The body of a 12 kV vacuum interrupter is made of two equal insulating tubes, end to end, with a metal ring between them. This is one of the tubes.

- The steel end caps' rims stand 118 mm apart; the copper ring in the middle is 3 mm thick.
- Cap rim: 65 to 68 mm across. Ring: 57.1 to 70 mm across. Both meet the tube's ends and must stay vacuum-tight there for life.
- Inside, a metal shield 57 mm across runs along the tube. It must not touch the tube.
- Outside, one tube of each pair rests in a saddle of 72.2 mm diameter.
- 75 kV impulse across the pair, 42 kV for one minute.
- Vacuum inside; dry SF6 outside, at up to 1.6 bar absolute.
- The contact force bypasses the tubes.
- 7,200 a year.

Alumina insulates, holds a vacuum for decades and survives the brazing furnace, which no plastic does. The tube is pressed and fired. Firing shrinks it unevenly, so the end faces carry extra length and are ground flat before they are metallised for the braze.

Two tubes and the ring fill 118 mm, so each is (118 - 3) / 2 = 57.5 mm long. If the pair shares the impulse evenly, that is 37.5 / 57.5 = 0.65 kV/mm along the surface.

The outside is 72 mm, to lie in the saddle. Firing alone holds that diameter only to about 1%, or 0.7 mm, and the saddle has 0.2 mm to spare, so the outside must be ground too, to between 71.8 and 72 mm. A 60 mm bore clears the inner shield by 1.5 mm all round and leaves a 6 mm wall. Gas pressure squeezes that wall with only 0.16 x 36 / 6 = 1 N/mm². What needs the thickness is the end face, which must take the cap's rim and the ring with a margin for braze.

The outer edges have a 0.8 mm chamfer against chipping. The face still reaches 70.4 mm, just beyond the ring.

The model, in build123d:

```python
"""Ceramic envelope."""

from build123d import *

BOTTLE_D = 72
BOTTLE_BORE = 60
CERAMIC_LONG = 57.5


def outline(*points, plane=Plane.XY):
    """A polygon; a third number rounds that corner."""
    with BuildSketch() as sketch:
        with BuildLine():
            Polyline(*[tuple(p)[:2] for p in points], close=True)
        make_face()
        for p in points:
            if isinstance(p, tuple) and len(p) == 3:
                fillet(sketch.vertices().sort_by_distance(p[:2])[0], p[2])
    face = sketch.face()
    return plane * (face if face.normal_at().Z > 0 else -face)


def turn(*points, mode=Mode.ADD):
    """Revolves (radius, z) points about z."""
    revolve(outline(*points, plane=Plane.XZ), Axis.Z, mode=mode)


def shaft(start, *steps, bore=0, edge=0.0, mode=Mode.ADD):
    """A stepped round from z = start; each step is (diameter, the z at which it ends)."""
    points, z = [], start
    for d, end in steps:
        points += [(d / 2, z), (d / 2, end)]
        z = end
    if edge:
        first, last = points[0][0], points[-1][0]
        points = [(first - edge, start), (first, start + edge), *points[1:-1], (last, z - edge), (last - edge, z)]
    turn((bore / 2, start), *points, (bore / 2, z), mode=mode)


stock = 0

with BuildPart() as part:
    shaft(-stock, (BOTTLE_D, CERAMIC_LONG + stock), bore=BOTTLE_BORE, edge=0.8 + stock)

result = part.part
```
